Inside a robot's back, this part carries two computers, 0.9 and 0.65 kg, and holds the rear shell, which with its cover weighs about 4 kg. Heights are from the floor, x forward from the robot's centre. Two slotted mast profiles have their rear faces at x = -90 mm, with M5 slot nuts at y = ±176, heights 620 and 1,000. The shell's flat inner face passes through x = -193 at height 860 and leans 2 degrees forward. M4 posts come through it at y = ±150, heights 560 and 1,060. The computers, 140 wide and 120 high, sit centrally at heights 690 and 870 on M4 ears, 156 × 50 mm apart, and are fitted from behind. Cables run up past them within y = ±90, and forward to the screen near y = ±122, height 760. A push of 118 N may come from behind. Each year takes 100.

The mast and the shell are about 100 mm apart, so I fold one sheet into a deep channel: a web on the masts, a shelf at 582 and another at 1,038 mm, and a 34 mm lip at each shelf's end that follows the shell's 2 degree lean. A push from behind then runs along the shelves, where sheet is stiff. 5052-H32, 2.5 mm thick, bends without cracking, and laser and brake need no tooling.

Each shelf has two openings, 150 × 52 mm, for the rising cables. That leaves 72 mm of width, or 75 mm³. If one shelf alone held the 40 N of shell and cover about 89 mm out, the stress would stay under 50 MPa. The web has openings at the sides, through which the screen's cables pass, and one in the middle.

Computers and posts screw into pressed-in M4 nuts, because nobody can hold a loose nut behind the web or the lips.

CAD program (CadQuery, mm):

```python
"""Computer tray. It spans the uprights; its shelves reach back to two lips that carry the rear shell."""

import math
import cadquery as cq

clearance = {3: 3.4, 4: 4.5, 5: 5.5, 6: 6.6, 10: 10.5}  # holes for screws
clinch_hole = {4: 5.4, 6: 8.7}  # self-clinching nuts
wall = 3  # all formed covers
sides = (1, -1)  # left, right
display_w = 372
back_lean = 2
back = cq.Plane(
    origin=(-196, 0, 860),
    xDir=(0, -1, 0),
    normal=(-math.cos(math.radians(back_lean)), 0, math.sin(math.radians(back_lean))),
)
cover_posts = [(s * 150, v) for v in (-300, 200) for s in sides]
mast_x, mast_y, frame_t = -70, display_w / 2 - 10, 2.5  # 20 x 40 slotted profile, slot 6
mast_back = mast_x - 20
shelf_z = (582, 1038)
shelf_screws = (620, 1000)
computers, computer_ears = (690, 870), (78, 25)


def folded(line, t):
    """The section of a sheet of thickness t, bent along this middle line with an inside radius of t."""
    points = [cq.Vector(*p) for p in line]
    ways = [(b - a).normalized() for a, b in zip(points, points[1:])]
    mitres = [
        cq.Vector(0, 0, t / 2).cross(a + b) * (1 / (1 + a.dot(b)))
        for a, b in zip(ways[:1] + ways, ways + ways[-1:])
    ]
    outline = [p - m for p, m in zip(points, mitres)] + [p + m for p, m in zip(points, mitres)][::-1]
    section = cq.Sketch().polygon(outline + outline[:1])
    for p, m, a, b in zip(points[1:], mitres[1:], ways, ways[1:]):
        inward = m if a.cross(b).z > 0 else m * -1
        for corner, radius in ((p + inward, t), (p - inward, 2 * t)):
            nearest = cq.selectors.NearestToPointSelector(corner.toTuple())
            section = section.reset().vertices(nearest).fillet(radius).reset()
    return section


def square(x, y, dx, dy):
    return [(x + s * dx, y + t * dy) for s in sides for t in sides]


tray_x = mast_back - frame_t
tray_screws = [(s * mast_y, z) for s in sides for z in shelf_screws]
computer_screws = [p for z in computers for p in square(0, z, *computer_ears)]

t = frame_t
low, high = shelf_z


def lip(z):
    return (back.toWorldCoords((0, z - back.origin.z, -wall - t / 2)).x, z)


section = folded(
    [lip(low - 34), lip(low), (tray_x + t / 2, low), (tray_x + t / 2, high), lip(high), lip(high + 34)], t
)
shelf_windows = (
    cq.Sketch()
    .push([(tray_x - 46, s * 88) for s in sides])
    .rect(52, 150)
    .reset()
    .vertices()
    .fillet(12)
    .reset()
)
web_windows = (
    cq.Sketch()
    .push([(s * 124, z) for s in sides for z in (710, 910)])
    .rect(60, 170)
    .reset()
    .push([(0, 975)])
    .rect(110, 60)
    .reset()
    .vertices()
    .fillet(14)
    .reset()
)

web = cq.Workplane("YZ", origin=(tray_x, 0, 0))
tray = (
    cq.Workplane("XZ")
    .placeSketch(section)
    .extrude(display_w / 2, both=True)
    .cut(cq.Workplane("XY", origin=(0, 0, low - 10)).placeSketch(shelf_windows).extrude(high - low + 20))
    .cut(web.placeSketch(web_windows).extrude(t))
    .cut(web.pushPoints(tray_screws).circle(clearance[5] / 2).extrude(t))
    .cut(web.pushPoints(computer_screws).circle(clinch_hole[4] / 2).extrude(t))
    .cut(
        cq.Workplane(back)
        .workplane(offset=-(wall - 1))
        .pushPoints(cover_posts)
        .circle(clinch_hole[4] / 2)
        .extrude(-(t + 2))
    )
)

result = tray
```
